The body of a robot's wrist joint holds motor and gear in line and joins the neighbouring link at its side, under 36 N m of peak torque, in splashes and knocks; 1,500 are needed a year. Along the axis from the output rim it takes a 70 × 4 mm output seal at 0.5 mm, a 70 mm gear seated at 30 mm (eight M3 on a 64 mm circle), a 40 × 2 mm seal carrier at 30 mm (three M2.5 on a 32.6 mm circle), a 26 × 5 mm bearing at 32 mm, a 50 × 10 mm stator at 40 mm, a brake plate at 56 mm (seven M2.5 on a 61 mm circle), and a 78 mm cap whose seam crosses the axis at 82 mm, slanted 24° and highest over the side joint. That joint, centred at 51 mm with its face 48.5 mm off the axis, takes a 62 mm spigot, 8 or 8.5 mm long, with eight radial M3 threads, a 3 mm key pin and an O-ring of 1.5 mm cord round its end; wires pass from it to above the brake plate.

I cast it in A356 in a metal die, which 1,500 a year justify, then machine the seats. Steel cores would stick in straight walls. The pocket behind the port therefore narrows inward by 2° a side, from 56 mm at the spigot's ledge, which leaves the O-ring its 3 mm floor. The 71 mm bore round the electronics is cast with 2° too. Left so, it would be 68 mm at its foot, too tight for the 69 mm brake plate, so it is turned to size.

The barrel is 78 mm outside, which leaves 4 mm round the gear and 3.5 mm round the electronics. Round the stator, except behind the side port, the wall stays almost 14 mm thick, because gear screws enter it from one face and brake-plate screws from the other.

Seats for gear, seal carrier and front bearing all open toward the output, so one chucking turns them true to each other. The stator's bore is 50.15 mm, to leave room for glue.

The side port's neck is 74 mm across, a 6 mm wall that sinks the M3 heads. The joint's torque bends this port. With 2 kN a screw and a friction coefficient of 0.15, the eight screws that the brief's spigot has threads for would start to slip at 8 × 300 N × 15.5 mm = 37 N m, barely over the peak. The side force that comes with this torque acts 48.5 mm from the port's face and adds to the bending. If the tool face jams, 91 mm from the second wrist joint's axis, that force is 36 N m / 0.091 m = 396 N and adds 19 N m. Eight screws would then slip, 18 N m short of the 55 N m the port must hold. So I keep their eight places and put seven more midway between them; the key pin takes the sixteenth. Fifteen screws hold 15 × 300 N × 15.5 mm = 70 N m, or 7 × 300 N × 31 mm = 65 N m when the bending is worst at the key pin, where a screw is missing. The joint still needs a test.

I ask the designers of the output flange and the forearm collar for seven more M3 threads, at every 45° from the key pin. In the output flange they point at the pockets of its own screw heads, which begin 6 mm under the spigot's surface. There they should be flat-bottomed holes 5 mm deep, tapped 4 mm, which leaves 1 mm of metal. They take M3 × 6 screws instead of M3 × 8, which reach 3.2 mm into the thread. Until the spigots have these threads, the housing still fits them with eight screws, but it holds only 37 N m and slips in such a jam.

A cored pocket behind the port opens into the barrel above 56 mm, for the wires.

CAD program (CadQuery, mm):

```python
"""Small housing."""

import math
import cadquery as cq

SNUG_LEAD = LEAD = 0.5  # lead-in chamfer
SEAM = 0.5  # running gap between a housing's rim and the next link
WIDE_BOND = 0.15
CORE_DRAFT = 2  # degrees, on walls that stay as a steel core leaves them
PITCH = {2.5: 0.45, 3: 0.5}
CLEAR = {3: 3.4}
SINK = {3: 6}  # counterbores
KEY_OUT = 2
KEY_SLOT = 3.02

od, wall, top = 78, 3.5, 119
port_z, port_end, port_od, blend, neck_od, neck = 51, 48.5, 75.5, 1.2, 74, 8
seam_z, seam_slant = 82, 24
spigot, port_id, screw = 62, 56, 3
gear_od, gear_ring, gear_seat, gear_pcd, gear_screw, gear_screws = 70, 13, 30, 64, 22, 8
web, hub_od, shaft_seal, bearing = 5, 36.5, (23, 3), (17, 26, 5)
carrier, carrier_screw, carrier_screw_r = (40, 2), (2.5, 6), 16.3
stator_od, rim = 50, 2.5
plate_z, plate, plate_screw, plate_screw_r = 56, 5, (2.5, 10), 30.5

# heights that follow from the stack
socket = neck + SEAM  # depth of a port's bore
front_bearing = gear_seat + carrier[1]
bearing_stop = front_bearing + bearing[2]
hub_top = bearing_stop + 1.5
stack_z = hub_top + 1.5
plate_od = od - 2 * wall - 2

PLATE_SCREW_ANGLES, BRIDGE_SCREW_ANGLES = (35, 160, 200, 260, 325), (82, 98)  # the last two also hold the heat bridge
SIDE_PLACES = 16  # round a small housing's side port: the key pin takes one, and screws the others


def polar(r, angle):
    return r * math.cos(math.radians(angle)), r * math.sin(math.radians(angle))


def tan(angle):
    return math.tan(math.radians(angle))


def turned(*points):
    """A solid through (radius, z) points, revolved about z."""
    return cq.Workplane("XZ").polyline(points).close().revolve(360, (0, 0, 0), (0, 1, 0))


def tapped(m, depth):
    """A blind thread below z = 0, with the tap drill's run-out."""
    core, end = (m - PITCH[m]) / 2, -depth - 2.5 * PITCH[m]
    return turned((0, 0.2), (m / 2, 0.2), (m / 2, -depth), (core, -depth), (core, end), (0, end - 0.6 * core)).val()


def sunk(m, below, above):
    """A clearance hole along x, behind a screw head's seat on x = 0, and its counterbore in front."""
    return (
        cq.Workplane("XY")
        .polyline([(-below, 0), (-below, CLEAR[m] / 2), (0, CLEAR[m] / 2), (0, SINK[m] / 2), (above, SINK[m] / 2), (above, 0)])
        .close()
        .revolve(360, (0, 0, 0), (1, 0, 0))
        .val()
    )


side_port = cq.Plane(origin=(port_end, 0, port_z), xDir=(0, 0, 1), normal=(1, 0, 0))

# Barrel and side port, blended
barrel = cq.Workplane(cq.Plane(origin=(0, 0, 0), xDir=(-1, 0, 0), normal=(0, 0, 1))).circle(od / 2).extrude(top)
port = (
    cq.Workplane(cq.Plane(origin=(0, 0, port_z), xDir=(0, 0, -1), normal=(1, 0, 0)))
    .circle(port_od / 2)
    .extrude(port_end - neck)
)
case = barrel.union(port).edges("%BSPLINE").fillet(blend)
case = case.union(cq.Workplane(side_port).circle(neck_od / 2).extrude(-neck))

# The slanted face between housing and cap
seam_plane = cq.Plane(origin=(0, 0, seam_z), xDir=(1, 0, tan(seam_slant)), normal=(-tan(seam_slant), 0, 1))
case = case.cut(cq.Workplane(seam_plane).rect(2 * od, 2 * od).extrude(od))

# Seats for output seal, gear, seal carrier and front bearing. All are entered from the output end, so that one chucking turns them.
gear, recess, race, eye = gear_od / 2, carrier[0] / 2, bearing[1] / 2, shaft_seal[0] / 2
gear_side_points = [
    (gear + LEAD, 0), (gear, LEAD), (gear, gear_seat), (recess + 0.3, gear_seat), (recess, gear_seat + 0.3), (recess, front_bearing),
    (race + 0.3, front_bearing), (race, front_bearing + 0.3), (race, bearing_stop), (eye, bearing_stop), (eye, hub_top),
]

# seats for gear, front bearing, stator and brake plate, and the electronics' bore, cast with draft and turned to size
stator, web_top, inside = (stator_od + WIDE_BOND) / 2, gear_seat + web, od / 2 - wall
bore = turned(
    (0, 0), *gear_side_points, (hub_od / 2, hub_top), (hub_od / 2, web_top), (stator_od / 2 - rim + 1.2, web_top),
    (stator_od / 2 - rim + 1.2, stack_z), (stator, stack_z), (stator, plate_z - LEAD), (stator + LEAD, plate_z), (inside, plate_z),
    (inside, top), (0, top),
).rotate((0, 0, 0), (0, 0, 1), 180)
case = case.cut(bore)

# The cored pocket behind the side port; from the brake plate's seat up it opens into the barrel, for the harness.
# It has its full width at the spigot's ledge and narrows inward, so that the core comes out.
step = gear_seat + 3.5 * screw + 1
room = (
    cq.Workplane("XZ", origin=(0, 0, port_z))
    .polyline([
        (0, 0), (0, -port_id / 2 + (port_end - socket) * tan(CORE_DRAFT)),
        (port_end, -port_id / 2 - socket * tan(CORE_DRAFT)), (port_end, 0),
    ])
    .close()
    .revolve(360, (0, 0, 0), (1, 0, 0))
)
kept = turned(
    (0, 0), (od / 2 - 0.5, 0), (od / 2 - 0.5, step - 5), (plate_od / 2 - 0.5, step), (plate_od / 2 - 0.5, plate_z + 3),
    (stator_od / 2 - 4, plate_z + 3), (stator_od / 2 - 4, top), (0, top),
).rotate((0, 0, 0), (0, 0, 1), 180)
case = case.cut(room.cut(kept))

# The side port's bore
r = spigot / 2
port_bore = (
    cq.Workplane("XZ", origin=(port_end, 0, port_z))
    .polyline([(0, 0), (0, r + LEAD), (-LEAD, r), (-socket, r), (-socket, 0)])
    .close()
    .revolve(360, (0, 0, 0), (1, 0, 0))
)
case = case.cut(port_bore)

# The side port's screws and key slot
port_seat_r = neck_od / 2 - screw - 0.2
port_screw = sunk(screw, port_seat_r - spigot / 2 + 1, screw + 1)
port_screws = (
    cq.Workplane(side_port)
    .workplane(offset=-neck / 2)
    .polarArray(port_seat_r, 360 / SIDE_PLACES, 360 - 2 * 360 / SIDE_PLACES, SIDE_PLACES - 1)
    .eachpoint(lambda place: port_screw.moved(place), True)
)
key_depth = neck / 2 + 2
key_slot = (
    cq.Workplane(side_port)
    .center(spigot / 2, 0)
    .slot2D(2 * KEY_OUT + KEY_SLOT, KEY_SLOT)
    .extrude(-key_depth)
)
case = case.cut(port_screws).cut(key_slot)

# Gear screws, entered from below
gear_thread = tapped(screw, gear_screw - (gear_seat - gear_ring) + 1.2)
gear_threads = (
    cq.Workplane(cq.Plane(origin=(0, 0, gear_seat), xDir=(1, 0, 0), normal=(0, 0, -1)))
    .polarArray(gear_pcd / 2, 180 / gear_screws, 360, gear_screws)
    .eachpoint(lambda place: gear_thread.moved(place), True)
)
case = case.cut(gear_threads)

# Seal carrier screws
case = case.cut(cq.Workplane("XY").polarArray(carrier_screw_r, 30, 360, 3).circle(carrier_screw[0] / 2).extrude(top))

# Brake plate screws
plate_thread = tapped(plate_screw[0], plate_screw[1] - plate + 1.2)
plate_threads = (
    cq.Workplane("XY", origin=(0, 0, plate_z))
    .pushPoints([polar(plate_screw_r, a) for a in PLATE_SCREW_ANGLES + BRIDGE_SCREW_ANGLES])
    .eachpoint(lambda place: plate_thread.moved(place), True)
)
case = case.cut(plate_threads)

result = case
```
